- Job: turns a throttle valve's shaft through 90°, in small steps back and forth.
- Datum: the gear's back face, at 0; lengths run forward along the shaft.
- Pinion: module 0.6, 25 teeth, 20°, stainless steel, 37.5 mm away. Ratio 4:1.
- Shaft: 7.99 mm, with a 3 mm cross hole at 13 mm for a spring pin 16 mm long.
- A thin second gear, 2.5 mm wide with a 16 mm bore, must ride concentrically from 4.5 mm on. A DIN 6799 size 12 clip keeps it there.
- Cams stack against the front end, at 17.5 mm.
- At 22 mm radius: two 5 mm stop pins, at 0° and −90°, and a 3 mm spring post at −72°.
- Loads with the motor stalled: 3.2 N m, or 145 N on a stop pin at 12.5 mm. The thin gear's spring adds 0.3 N m at the teeth.
- In air, lightly greased. 400 a year.

A ratio of 4:1 at 37.5 mm needs 100 teeth of module 0.6. I choose free-cutting brass C360: it turns and hobs cleanly, and runs well against a stainless pinion.

At stall the teeth carry 3.5 N m / 30 mm = 117 N. Over a 4.5 mm face that is 117 / (4.5 × 0.6 × 0.45) = 96 MPa, below the 120 MPa or so at which even soft bar yields.

The hub is 15.97 mm across, so it is the second gear's bearing as well as the seat for the cross pin. It is far smaller than the tooth root, and the hob runs out freely. A groove at 7.05 mm takes the clip and leaves the thin gear 0.05 to 0.1 mm of play.

The stop pins are pressed into 4.98 mm holes through the full face. A 145 N push, 8 mm out from that face, presses on the hole's mouth with about 95 MPa. Both loads are reasons not to thin the face.

The part in CadQuery (millimetres):

```python
"""Gear."""

from math import acos, cos, degrees, pi, radians, sin, tan
import cadquery as cq

RUN = 0.05
SLIP = 0.03
EDGE = 0.3
SHAFT_D = 8
MODULE = 0.6
GEAR_TEETH = 100
BACKLASH = 0.05
GEAR_W = 4.5
GEAR_HUB_D = 16
GEAR_L = 17.5
GEAR_PIN_D = 3
GEAR_PIN_AT = 13
SPLIT_W = 2.5
POST_D = 3
POST_ANGLES = (-18, -72)
GEAR_CLIP_AT = GEAR_W + SPLIT_W + RUN
GEAR_CLIP = (12, 1.3, 23)
STOP_R = 22
STOP_PIN_D = 5
STOP_PINS, STOP_PIN_HOLE = [(STOP_R, 0), (0, -STOP_R)], STOP_PIN_D - 0.02


def polar(r, angle):
    return r * cos(radians(angle)), r * sin(radians(angle))


POSTS = [polar(STOP_R, angle) for angle in POST_ANGLES]


def toothed(teeth):
    """A spur wheel's face: 20 degree involute, one tooth on +x."""
    pitch_r = MODULE * teeth / 2
    base, root, tip = pitch_r * cos(radians(20)), pitch_r - 1.25 * MODULE, pitch_r + MODULE

    def involute(r):
        angle = acos(min(1, base / r))
        return tan(angle) - angle

    def flank(r, side, at):
        half = degrees((pi * MODULE / 2 - BACKLASH) / (2 * pitch_r) + involute(pitch_r) - involute(r))
        return polar(r, at + side * half)

    step = 360 / teeth
    wheel = cq.Workplane("XY").moveTo(*flank(root, -1, 0))
    for i in range(teeth):
        at = i * step
        wheel = (
            wheel.threePointArc(flank(pitch_r, -1, at), flank(tip, -1, at))
            .threePointArc(polar(tip, at), flank(tip, 1, at))
            .threePointArc(flank(pitch_r, 1, at), flank(root, 1, at))
            .threePointArc(polar(root, at + step / 2), flank(root, -1, at + step))
        )
    return wheel.close()


clip_groove = (
    cq.Workplane("XY", origin=(0, 0, GEAR_CLIP_AT))
    .circle(GEAR_HUB_D / 2)
    .circle(GEAR_CLIP[0] / 2)
    .extrude(GEAR_CLIP[1] + RUN)
)
pin_hole = (
    cq.Workplane("XZ", origin=(0, 0, GEAR_PIN_AT))
    .circle(GEAR_PIN_D / 2)
    .extrude(GEAR_HUB_D / 2, both=True)
)
stop_holes = cq.Workplane("XY").pushPoints(STOP_PINS).circle(STOP_PIN_HOLE / 2).extrude(GEAR_W)
post_hole = cq.Workplane("XY").pushPoints(POSTS[1:]).circle(POST_D / 2).extrude(GEAR_W)

gear = (
    toothed(GEAR_TEETH)
    .extrude(GEAR_W)
    .faces(">Z")
    .workplane()
    .circle((GEAR_HUB_D - SLIP) / 2)
    .extrude(GEAR_L - GEAR_W)
    .faces(">Z")
    .edges()
    .chamfer(EDGE)
    .faces(">Z")
    .workplane()
    .hole(SHAFT_D)
    .cut(clip_groove)
    .cut(stop_holes)
    .cut(post_hole)
    .cut(pin_hole)
)

result = gear
```
